- Guards two motor cables, 11 and 9 mm thick, where they run down the inside of a welding positioner's upright. They are already in place when it goes on.
- Datum: centre of the oval cable hole in the upright, 46 wide by 34 high. Its rubber rim measures 51 by 39 and stands 2 proud.
- The upright has four tapped M5 holes for the duct, 40 to either side of the datum, 30 and 150 below it.
- The deck lies 195 below the datum. Its oval hole is centred 26 out from the upright's face; the rim there measures 51 along the face by 39 across and is 2 high.
- A tilting plate passes 57 from the upright's face.
- A post on that plate sweeps a circle of 164 radius about an axis 170 above the datum and 110 to one side. Inside that circle, only 4 mm off the face is free.
- Spatter and grinding dust fall from above.
- 200 a year.

The duct has to cover both rims, shed what falls on it and stay out of the moving parts' way. I fold it from 2 mm DC01 as a flanged channel with a flap across the top; laser cutting and folding need no tools of its own.

It is 58 wide and 48 deep outside, so 54 by 46 inside. That takes the 51 mm rims, and the deck's rim, which reaches 45.5 from the upright. The moving plate still passes 9 mm away. The top lies 23 above the hole's centre: its inside clears the rim by 1.5 mm and its corners stay 3.8 mm outside the post's circle. At 217 long, the duct ends 1 mm above the deck.

The 18 mm flanges are thin enough to lie under the post's path. Four 6.5 mm holes take M5 screws with room for folding error. The top flap stops 1 mm short of the upright, so the flanges seat first.

The flap is 50 wide at its bend and 58 behind it, towards the upright, so that it roofs the side walls. At 50 all the way, it would leave a 2 mm slit inside each wall, and dust would fall in there. The side walls end 2 mm below the flap, which leaves room to overbend it. Once the duct is screwed on, a bead of silicone closes that gap on both sides, the 1 mm gap at the upright and the 2 mm hole at each end of the bend.

CAD program (FreeCAD, mm):

```python
"""Cable duct. The origin is at the middle of its top, on the upright's face, 23 above the brief's datum; y runs down and z away from the upright."""

import math

import FreeCAD as App
import Part
from FreeCAD import Vector

DUCT_W = 58
DUCT_D = 48
DUCT_FLANGE = 18
DUCT_L = 217
DUCT_HOLES = [(x, y) for x in (-40, 40) for y in (53, 173)]
SHEET_T, BEND_R = 2, 2
BOX_FLOOR_GAP = 1
BOX_HOLE_D = 6.5


def holes(shape, points, d):
    """Holes right through, along z."""
    return shape.cut([Part.makeCylinder(d / 2, DUCT_D + 2, Vector(x, y, -1)) for x, y in points])


def folded(corners, bends):
    """The section of a folded sheet; bends lists its inner and outer corners."""
    radii = {}
    for inner, outer in bends:
        radii[inner] = BEND_R
        radii[outer] = BEND_R + SHEET_T
    points = [Vector(*corner) for corner in corners]
    rounds = []
    for i, p in enumerate(points):
        r = radii.get(corners[i], 0)
        u = (points[i - 1] - p).normalize()
        v = (points[(i + 1) % len(points)] - p).normalize()
        # Start, middle and end of the arc in a square corner
        rounds.append((p + u * r, p + (u + v) * (r * (1 - math.sqrt(0.5))), p + v * r))
    edges = []
    for i, (start, middle, end) in enumerate(rounds):
        edges.append(Part.LineSegment(rounds[i - 1][2], start).toShape())
        if corners[i] in radii:
            edges.append(Part.Arc(start, middle, end).toShape())
    return Part.Face(Part.Wire(edges))


def hat(width, depth, flange, start, end):
    """A flanged channel along y, shut at start by a flap."""
    t, side, knee = SHEET_T, width / 2, BEND_R + SHEET_T
    y = start + knee
    corners = [(side + flange, y, 0), (side + flange, y, t), (side, y, t), (side, y, depth), (0, y, depth), (0, y, depth - t), (side - t, y, depth - t), (side - t, y, 0)]
    half = folded(corners, [((side, y, t), (side - t, y, 0)), ((side - t, y, depth - t), (side, y, depth))])
    half = half.extrude(Vector(0, end - start - knee, 0))
    x = knee - side
    corners = [(x, start, BOX_FLOOR_GAP), (x, start + t, BOX_FLOOR_GAP), (x, start + t, depth - t), (x, start + 2 * knee, depth - t), (x, start + 2 * knee, depth), (x, start, depth)]
    flap = folded(corners, [((x, start + t, depth - t), (x, start, depth))])
    flap = flap.extrude(Vector(2 * (side - knee), 0, 0))
    other_half = half.mirror(Vector(0, 0, 0), Vector(1, 0, 0))
    return half.fuse(other_half).removeSplitter().fuse(flap).removeSplitter()


channel = hat(DUCT_W, DUCT_D, DUCT_FLANGE, 0, DUCT_L)
# Behind its bend the flap is as wide as the channel, to roof the side walls; silicone closes the gaps round it
roof = Part.makeBox(DUCT_W, SHEET_T, DUCT_D - SHEET_T - BEND_R - BOX_FLOOR_GAP, Vector(-DUCT_W / 2, 0, BOX_FLOOR_GAP))
duct = channel.fuse(roof).removeSplitter()
duct = holes(duct, DUCT_HOLES, BOX_HOLE_D)

result = duct
Part.show(result)
```
